A router's cross drive needs a shield against chips from the front. It hangs between two uprights 406 mm apart, on four small blocks with M3 threads 398 apart and at heights 16.5 and 126.5, measured from the top of the carriage's lower arm. The carriage reaches round the shield: its arms leave a window from height 0 to 148, its body passes 5 mm in front of the small blocks' front faces, and its inner block passes 5 mm behind those faces. A hand or brush may press on the middle with 10 N. We need 800 a year.

A flat sheet does this job, so it is cut by laser from 5052 with no fold. It is 405.6 long, which leaves 0.2 at each upright, and 139 high. Placed from height 2 to 141 it clears the lower arm by 2 and the upper one by 7.

The thickness follows from the push. Taken as a strip on a 398 mm span, a 2 mm sheet gives 10 x 398³/(48 x 70,000 x 93) = 2 mm, well short of the block 5 mm behind it. At 1.5 mm it would give nearly 5 and almost touch.

Four 3.4 mm holes take the M3 screws. Low heads are needed, since the carriage's body passes only 3 mm in front.

The part in OpenSCAD (millimetres):

```openscad
// Front cover. The origin is the middle of its front face, at height 71.5 over the carriage's lower arm; y points to the rear.

$fn = 96;

SPAN = 406;  // between the uprights
COVER_T = 2;
COVER_H = 139;
COVER_SCREW_PITCH = 110;
CLEAT_W = 8;
CLEAR_3 = 3.4;
SIDES = [-1, 1];
eps = 0.01;

module bore(d, depth) {
    rotate([-90, 0, 0])
        translate([0, 0, -eps])
            cylinder(d = d, h = depth + 2 * eps);
}

difference() {
    translate([-(SPAN - 0.4) / 2, 0, -COVER_H / 2])
        cube([SPAN - 0.4, COVER_T, COVER_H]);

    for (i = SIDES, j = SIDES)
        translate([i * (SPAN - CLEAT_W) / 2, 0, j * COVER_SCREW_PITCH / 2])
            bore(CLEAR_3, COVER_T);
}
```
